A round robot vacuum cleaner, 175 mm in radius, needs a cover for its right flank between bumper and water tank. Sizes are from the robot's axis and the floor, angles rearward from its cross axis. The deck's edge is at radius 157, 73 high. The chassis plate reaches radius 172.3 at 19 to 22 high, and a chassis wall of radius 170.6 rises to 58. Two chassis posts, 61 high, stand at radius 165, at 12.5° and 38°, each with a 2.9 mm hole open from below.

The tank's end lies at 42.05° at its foot, 19 high, and leans 0.6° away from the cover as it rises. The bumper's end stands 9 mm behind the cross axis, slides 4 mm back and swings 1.1°. Furniture will knock the cover as the robot turns, and no fastener should show. We build 30,000 a year.

The cover must close the flank, survive knocks and stay clear of the bumper. I mould it in ABS with a 2.5 mm skin. Its foot fits round the chassis plate with less than 0.1 mm to spare. Higher up, the gap to the chassis wall is under 2 mm, so a knock bends the skin only that far before the wall backs it.

The front end stands 20 mm behind the cross axis, 11 mm from the bumper. Slide and swing together use about 7.4 mm of that. At the tank the gap is 0.1°, or 0.3 mm, plus 0.6 mm from the draft of the two ends: about 0.9 mm from foot to top.

The top slopes in to the deck's edge. Two bosses hang from it onto the chassis posts, with 2.05 mm pilots for thread-forming screws driven from below, so none shows. A slim 25° bevel on each end gives the mould's halves a leaning face to shut on.

The model, in build123d:

```python
"""Right side cover."""

import math
from build123d import *

WALL, SKIN = 2, 2.5  # inner walls; bumper and side covers
DRAFT = 1
RIB_DRAFT = 0.6
SHUT_OFF = 3  # lean of the edges along which the halves of a mould shut on each other
PILOT = 2.05
BOSS = 6
BODY_R = 175
DECK_R = 157
DECK_TOP = 73
DECK_LOW = DECK_TOP - WALL
RIM_R = DECK_R + 0.3
TANK_HALF = 48  # degrees to each side of the rear
SIDE_END = -20
PLATE_LOW = 19
TOWER_TOP = 61
SIDE_TOWER_R, SIDE_TOWER_ANGLES = 165, (-12.5, -38)
END_BEVEL = 25


def polar(radius, angle, about=(0, 0)):
    return about[0] + radius * math.cos(math.radians(angle)), about[1] + radius * math.sin(math.radians(angle))


def discs(diameter, *centres):
    with BuildSketch() as sketch:
        with Locations(*(centres or [(0, 0)])):
            Circle(diameter / 2)
    return sketch.sketch


def outline(*corners):
    """A polygon; a third number rounds that corner."""
    points = [corner[:2] for corner in corners]
    if sum(a[0] * b[1] - a[1] * b[0] for a, b in zip(points, points[1:] + points[:1])) < 0:
        points.reverse()
    with BuildSketch() as sketch:
        Polygon(*points, align=None)
        for x, y, radius in (corner for corner in corners if len(corner) > 2):
            fillet(sketch.vertices().sort_by_distance((x, y, 0))[0], radius)
    return sketch.sketch


def sector(inner, outer, start, end, about=(0, 0)):
    middle = (start + end) / 2
    with BuildSketch() as sketch:
        with BuildLine():
            for radius in (inner, outer):
                ThreePointArc(*(polar(radius, angle, about) for angle in (start, middle, end)))
            for angle in (start, end):
                Line(polar(inner, angle, about), polar(outer, angle, about))
        make_face()
    return sketch.sketch if sketch.faces()[0].normal_at().Z > 0 else Sketch([-sketch.faces()[0]])


def prism(sketch, start, end, lean=0, on=Plane.XY):
    """A sketch drawn from one level to another; it narrows by the draft angle as it goes."""
    way = on.z_dir * math.copysign(1, end - start)
    solids = []
    for face in sketch.faces():
        solid = Solid.extrude(on.offset(start) * face, way * abs(end - start))
        if lean:
            walls = [f for f in solid.faces() if abs(f.normal_at().dot(way)) < 0.5]
            solid = solid.draft(walls, Plane(on.offset(start).origin, z_dir=way), lean)
        solids.append(solid)
    return Part(solids)


def turned(corners, start=0, end=360, about=(0, 0)):
    """A section of (radius, height) corners swept round an upright axis."""
    section = Rot(0, 0, start) * (Plane.XZ * outline(*corners).faces()[0])
    return Pos(*about) * Solid.revolve(section, end - start, Axis.Z)


def across(corners, x0=-200, x1=200):
    """A side profile of (y, z) corners drawn along x."""
    return prism(outline(*corners), x0, x1, on=Plane.YZ)


def join(shape):
    add(shape.solids())


def cut(shape):
    add(shape.solids(), mode=Mode.SUBTRACT)


def pad(sketch, start, end, lean=0, on=Plane.XY):
    join(prism(sketch, start, end, lean, on))


def pocket(sketch, start, end, lean=0, on=Plane.XY):
    cut(prism(sketch, start, end, lean, on))


SIDE_TOWERS = [polar(SIDE_TOWER_R, angle) for angle in SIDE_TOWER_ANGLES]
TANK_ENDS = (-90 - TANK_HALF, -90 + TANK_HALF)


def rim_section(inset, inner, foot=PLATE_LOW):
    """Section of the chamfered rim that the side covers and the tank share."""
    return [(inner, foot), (BODY_R - inset, foot), (BODY_R - 0.8 - inset, 65.4 - 0.4 * inset, 7 - inset), (168 - 0.45 * inset, 72.3 - inset, 4 - inset),
            (RIM_R, DECK_TOP - inset), (inner, DECK_TOP - inset)]


def cover_parting(z):
    """Radius of the line that climbs across each end of a side cover, from its outer edge inward."""
    return BODY_R - (z - PLATE_LOW - 2) * math.tan(math.radians(SHUT_OFF))


def cover_bevels():
    """They give the mould's halves a leaning face to shut on"""
    bevels, top = [], DECK_TOP + 1
    for angle, way, upper, lower in ((0, 1, SIDE_END, SIDE_END - 0.6), (TANK_ENDS[1] + 0.05, -1, 0, (DECK_TOP - PLATE_LOW) * math.tan(math.radians(RIB_DRAFT)))):
        foot, head = (Vector(math.sqrt(cover_parting(z) ** 2 - y ** 2), y, z) for y, z in ((lower, PLATE_LOW), (upper, top)))
        outward = Vector(*polar(1, -way * END_BEVEL))
        bevels.append(Rot(0, 0, angle) * Solid.extrude(Face(Wire.make_polygon([foot - outward, foot + outward * 8, foot + (8, way, 0)])), head - foot))
    return Part(bevels)


with BuildPart() as cover:
    join(turned(rim_section(0, 150), -50, 0))
    cut(turned(rim_section(SKIN, 149, 10), -55, 5))
    pad(discs(BOSS + 0.3, *SIDE_TOWERS), DECK_LOW + 0.3, TOWER_TOP, DRAFT)
    pocket(discs(PILOT, *SIDE_TOWERS), TOWER_TOP, DECK_LOW - 0.8, RIB_DRAFT)
    add(prism(sector(140, 185, TANK_ENDS[1] + 0.05, 3), DECK_TOP, 10, RIB_DRAFT), mode=Mode.INTERSECT)
    add(across([(-150, PLATE_LOW - 0.01), (SIDE_END - 0.6, PLATE_LOW - 0.01, 4), (SIDE_END, DECK_TOP + 1), (-150, DECK_TOP + 1)]), mode=Mode.INTERSECT)
    cut(cover_bevels())
    pocket(discs(2 * RIM_R), 60, 80)

result = cover.part
```
